We need the plate that closes the underside of a robot arm's foot and carries its power board. The foot has a recess Ø100 and 3.3 deep, open to the table, and nothing may stand below it. Measured from the foot's axis:

- four M3 threads in the foot on Ø90, at 65°, 155°, 245° and 335°;
- an O-ring of 1.5 mm cord on about Ø83, in a 1.2 mm recess above the plate;
- a board on four M2.5 pillars at x = −26 and 10, y = ±23;
- an M3 earth screw at x = 22, y = −24, which needs bare metal contact.

Two transistors on the board shed up to 5 W into the plate through a soft pad, 14 × 18 mm. The foot stands indoors, IP54, in air up to 40 °C. Quantity: 500 a year.

A flat disc with holes asks for no tooling: laser-cut, then drilled, countersunk and tapped in a jig. I choose galvanised steel because the zinc conducts, so the earth lug and the heat pad sit on it without any masking of paint.

At Ø99.4 it drops into the recess with 0.3 mm a side. At 3 mm thick it stays 0.3 mm above the table and gives the M2.5 pillars and the earth screw six or more turns of thread.

The four fixing holes are countersunk to 7.3 mm from below. Heads of 6.72 mm then lie about 0.3 mm under the surface, and about 1 mm of straight hole remains. Screwed home, the plate squeezes the O-ring by 0.3 mm, a fifth of its cord.

The part in FreeCAD (millimetres):

```python
"""Floor plate."""

import math
import FreeCAD as App
import Part
from FreeCAD import Vector

CLEARANCE = {2.5: 2.9, 3: 3.4, 4: 4.5, 5: 5.5, 6: 6.6}
COUNTERSINK = 7.3
FLOOR_RADIUS, FLOOR_THICKNESS, FLOOR_CIRCLE = 50, 3, 45
INLET_AT = -8
INLET_PILLARS = (36, 46)
EARTH_AT = (22, -24)


def spaced(count, first=0):
    return [first + 360 * k / count for k in range(count)]


def drill(x, y, d):
    return Part.makeCylinder(d / 2, FLOOR_THICKNESS + 2, Vector(x, y, -1))


def floor_holes():
    holes = []
    # floor screws, countersunk from below
    for angle in spaced(4, 65):
        x = FLOOR_CIRCLE * math.cos(math.radians(angle))
        y = FLOOR_CIRCLE * math.sin(math.radians(angle))
        holes.append(drill(x, y, CLEARANCE[3]))
        holes.append(Part.makeCone(COUNTERSINK / 2, 0, COUNTERSINK / 2, Vector(x, y, 0)))
    # earth screw, M3
    holes.append(drill(*EARTH_AT, 3))
    # board pillars, M2.5
    for x in (-1, 1):
        for y in (-1, 1):
            holes.append(drill(INLET_AT + x * INLET_PILLARS[0] / 2, y * INLET_PILLARS[1] / 2, 2.5))
    return holes


plate = Part.makeCylinder(FLOOR_RADIUS - 0.3, FLOOR_THICKNESS)
for hole in floor_holes():
    plate = plate.cut(hole)

result = plate
Part.show(result)
```
